- Holds one end of a guide rod for a moving counterweight; 300 a year, two in each stand.
- One of the two also carries the drive motor. They stand on facing side plates, one to the left and one to the right, and should be identical.
- Datum: the lead screw's axis, on the motor's face.
- Motor: 22 mm pilot, four M3 threads on a 28 mm circle.
- Guide rod: 12 h6, 52 mm from the screw along the side plate; it must stay put.
- Limit switch: M8 × 1, 30 mm along and 22 mm across.
- Side plate's face: 41 mm across from the screw's axis. Its M6 countersunk screws sit 22 mm before and 62 mm beyond the axis, 7.5 mm from the motor's face toward the weight.
- The motor can drive the weight against a stop on the guide rod with 700 N.
- Dry and enclosed.

Everything this post holds is parallel to the screw, so a flat plate is enough: 108 × 82 × 15 mm, laser cut from 6061-T6 with 1 mm to spare on each long edge, then milled to size there and bored. These edges seat on the side plates: 0.1 mm out of square over the 15 mm would lead the rod 0.7 mm astray in every 100 mm, and a laser's cut is no better than that. No tool is needed.

The outline reaches equally far to both sides of the screw's axis, and both long edges have the same two M6 threads. That lets one piece stand on the left or the right side plate.

The rod's bore sets the thickness: 10 mm deep, with 3.6 mm more for the drill's point, it leaves 1.4 mm of the plate. The stop load would allow less. The rod is 41 mm from the side plate, so 700 N bends the post with 28.7 N·m. Its full section sees 28,700 / (108 × 15² / 6) = 7 MPa. The screws, 7.5 mm from the edge that it tips on, share 3.8 kN, which two M6 in 10 mm of thread carry.

The guide rod is pressed into a blind bore reamed to 11.97 mm, 10 mm deep. A 22.1 mm hole centres the motor. Anodising protects the surface; the fits are masked.

CAD program (OpenSCAD, mm):

```openscad
/* Rod post. */

$fn = 96;
eps = 0.01;

PLATE_IN = 24;
PLATE_T = 15;
PLATE_OUT = PLATE_IN + PLATE_T;
BLOCK_T = 15;   // a post's thickness
SLAB_Z = 80;    // the screw's distance from the middle between the plates
SCREW_V = -20;  // the heights of screw and rod
GUIDE_V = 32;
GUIDE_D = 12;   // the rod's diameter
PITCH = 1;      // of M6, and of the fine M8
CLEAR = 3.4;    // for M3

POST_BOLTS = [-42, 42];
GUIDES_A = [GUIDE_V - SCREW_V, 0];
SENSOR_A = [30, 22];
POST_FACE = SLAB_Z - PLATE_OUT;

module rect(x0, x1, y0, y1, r) {
    translate([x0 + r, y0 + r])
        offset(r = r)
            square([x1 - x0 - 2 * r, y1 - y0 - 2 * r]);
}

// A hole goes in along -z from the origin.
// Drilled holes, with the drill's point
module hole(d, depth) {
    rotate_extrude()
        polygon([
            [0, eps], [d / 2, eps],
            [d / 2, -depth], [0, -depth - 0.6 * d / 2]
        ]);
}

// tapped (at the major diameter)
module tapped(m, thread) {
    hole(m - PITCH, thread + 2 * PITCH);
    translate([0, 0, -thread])
        cylinder(d = m, h = thread + eps);
}

module motor_end() {
    rotate([180, 0, 0])
        hole(22.1, BLOCK_T + 1);
    for (angle = [45 : 90 : 315])
        translate([14 * cos(angle), 14 * sin(angle), 0])
            rotate([180, 0, 0])
                hole(CLEAR, BLOCK_T + 1);
    translate([GUIDES_A[0], GUIDES_A[1], BLOCK_T])
        hole(GUIDE_D - 0.03, 10);
    translate([SENSOR_A[0], SENSOR_A[1], 0])
        rotate([180, 0, 0])
            tapped(8, BLOCK_T + 3);
}

// holds a guide rod, and on one side the motor too
module rod_post() {
    difference() {
        linear_extrude(BLOCK_T)
            rect(-SCREW_V - 54, -SCREW_V + 54, -POST_FACE, POST_FACE, 5);
        motor_end();
        for (v = POST_BOLTS, side = [-1, 1])
            translate([v - SCREW_V, side * POST_FACE, BLOCK_T / 2])
                rotate([-90 * side, 0, 0])
                    tapped(6, 12);
    }
}

rod_post();
```
